- The turning outer part of a 14-pole motor: it holds the magnets, closes their magnetic circuit and drives the shaft. 2,400 rpm, 2 N m peak, in oil at up to 85 °C.
- z = 0 is the face of the thrust washer it rests on; z runs toward the propeller.
- Magnets: 14 arcs, 7.5 wide inside, 2.4 thick, 22.94 outer radius, from z -39 to -4, bonded in. About 1 T in the gap. A spacer ring 1.5 thick and 45.7 across lies ahead of them.
- Stator windings reach z -1 within a 40 circle.
- Shaft: 9.99, with a 3 x 16 cross pin at z 6.25. Running astern, the propeller pulls the shaft toward +z with 135 N, which the pin passes to the bell.
- Disc springs, 20 x 10.2, press on it at z 9.5 with 235 N.
- Housing: bore 52.4, with a floor at z 4; beyond that a 22 mm recess.
- Oil must flow past it lengthwise.
- Yearly: 400.

The wall has to carry flux, so the bell is plain C45 steel, turned; the oil keeps rust away.

Half a pole's flux runs round through the wall: about 1 T × 3.75 / 2 = 1.9 T in the 2 mm between the 46 bore and the 50 outside. That is near what such steel carries, so I wouldn't go thinner. Thicker would eat into the 1.2 mm of oil between bell and housing.

Magnet seat, outside and shaft bore are cut in one chucking, which keeps the magnet gap even. A step to 43 at z -2.5 gives the spacer ring its stop and leaves the windings free.

The disc is 3 thick and ends 1 mm short of the housing's floor. The hub is 16.5 across, just over the pin's 16 mm length. At 2 N m the pin sees 200 N at each side of the shaft; astern thrust adds 68 N lengthwise, which makes 211 N. The springs' 235 N is more than the 135 N of thrust, so the bell stays on its washer. Six 7 mm holes in the disc let the oil through.

CAD program (CadQuery, mm):

```python
"""Rotor bell."""

import cadquery as cq

EDGE = 0.3
LEAD = 0.5  # lead-ins
SHAFT_BORE = 10
BELL_D, BELL_BORE, BELL_STEP_D, BELL_STEP, BELL_DEPTH, DISC_T = 50, 46, 43, 2.5, 39.5, 3
BELL_HUB_D, BELL_HUB_L, BELL_HOLES, BELL_PCD, BELL_HOLE_D = 16.5, 6.5, 6, 31, 7
ROTOR_PIN_D = 3
ROTOR_PIN_AT = DISC_T + BELL_HUB_L / 2


def rim(d, z):
    """Filter for the circular edge of diameter d at height z."""
    return lambda e: abs(e.radius() - d / 2) < 1e-3 and abs(e.Center().z - z) < 1e-3


hub_end = DISC_T + BELL_HUB_L
bell = (
    cq.Workplane("XZ")
    .polyline([
        (SHAFT_BORE / 2, 0), (BELL_STEP_D / 2, 0), (BELL_STEP_D / 2, -BELL_STEP), (BELL_BORE / 2, -BELL_STEP), (BELL_BORE / 2, -BELL_DEPTH),
        (BELL_D / 2, -BELL_DEPTH), (BELL_D / 2, DISC_T), (BELL_HUB_D / 2, DISC_T), (BELL_HUB_D / 2, hub_end),
        (SHAFT_BORE / 2, hub_end),
    ])
    .close()
    .revolve(360, (0, 0), (0, 1))
)
bell = bell.edges("%CIRCLE").filter(rim(BELL_STEP_D, 0)).fillet(0.8)
bell = bell.edges("%CIRCLE").filter(rim(BELL_HUB_D, DISC_T)).fillet(0.8)
bell = bell.edges("%CIRCLE").filter(rim(SHAFT_BORE, 0)).chamfer(EDGE)
bell = bell.edges("%CIRCLE").filter(rim(BELL_HUB_D, hub_end)).chamfer(EDGE)
bell = bell.edges("%CIRCLE").filter(rim(BELL_D, DISC_T)).chamfer(LEAD)
bell = bell.faces("<Z").edges().chamfer(EDGE)

# oil flows through the disc
oil_holes = cq.Workplane("XY").polarArray(BELL_PCD / 2, 30, 360, BELL_HOLES).circle(BELL_HOLE_D / 2).extrude(DISC_T)
pin_hole = cq.Workplane("YZ", origin=(0, 0, ROTOR_PIN_AT)).circle(ROTOR_PIN_D / 2).extrude(BELL_HUB_D, both=True)

result = bell.cut(oil_holes).cut(pin_hole)
```
